A drone's landing leg is a 25 mm tube that stands in a socket under the arm, and a pair of these parts, one on each side, keeps it there and upright. Heights are taken down from the top of the socket block: the block's side face, 32 mm wide, has two M3 threads 22 mm apart at 13 mm, under a flange that ends at 6 mm, and ends at 20 mm; a clamp on the leg, 39 mm wide, 6.35 mm thick and flush with that face, has two M3 bolts 32 mm apart at 40 mm. Landing force goes straight up the tube, but a sideways push of 40 N at the foot, 355 mm below the socket's floor, puts about 400 N across the clamp in any level direction, shared by the pair. We need 360 a year for outdoor use.

The worst direction is square to the sheet. Each cheek then takes 200 N and bends between the block's lower edge, 20 mm down, and the clamp's upper edge, 36.8 mm down. Held at both ends, it sees 200 × 8.4 = 1.7 N m. A section 32 × 1.9 mm has 19 mm³, so the stress is about 90 MPa, a third of the 276 MPa at which the sheet, aluminium 6061-T6, yields. Some 120 N at the foot would reach the yield, so a landing that slides can bend the cheeks.

The upper part is therefore as wide as the block, 32 mm. It widens to 42 mm over the lowest 10 mm, to put metal round the clamp's bolts. It starts 6.5 mm down, so it clears the flange by 0.5 mm.

Four 3.4 mm holes and 2 mm corners complete it. Being flat and symmetrical, one laser-cut piece serves both sides of every leg.

The model, in CadQuery:

```python
"""Leg cheek."""

import cadquery as cq

BOLT_SPAN = 32
CLEAR_M3 = 3.4
SHEET_T = 1.9
SADDLE_BOSS_L = 32
CHEEK_SCREW_SPAN, CHEEK_SCREW_Z, LEG_CLAMP_Z = 22, -13, -40  # from the saddle's top
CHEEK_TOP, CHEEK_FOOT_W, CHEEK_FOOT_H = -6.5, 42, 10

foot = (
    cq.Workplane("XY")
    .center(0, LEG_CLAMP_Z)
    .rect(CHEEK_FOOT_W, CHEEK_FOOT_H)
    .extrude(SHEET_T)
)
holes = (
    cq.Workplane("XY")
    .pushPoints(
        [
            (side * span / 2, z)
            for z, span in ((CHEEK_SCREW_Z, CHEEK_SCREW_SPAN), (LEG_CLAMP_Z, BOLT_SPAN))
            for side in (-1, 1)
        ]
    )
    .circle(CLEAR_M3 / 2)
    .extrude(SHEET_T)
)
cheek = (
    cq.Workplane("XY")
    .center(0, (CHEEK_TOP + LEG_CLAMP_Z) / 2)
    .rect(SADDLE_BOSS_L, CHEEK_TOP - LEG_CLAMP_Z)
    .extrude(SHEET_T)
    .union(foot)
    .edges("|Z")
    .fillet(2)
    .cut(holes)
)

result = cheek
```
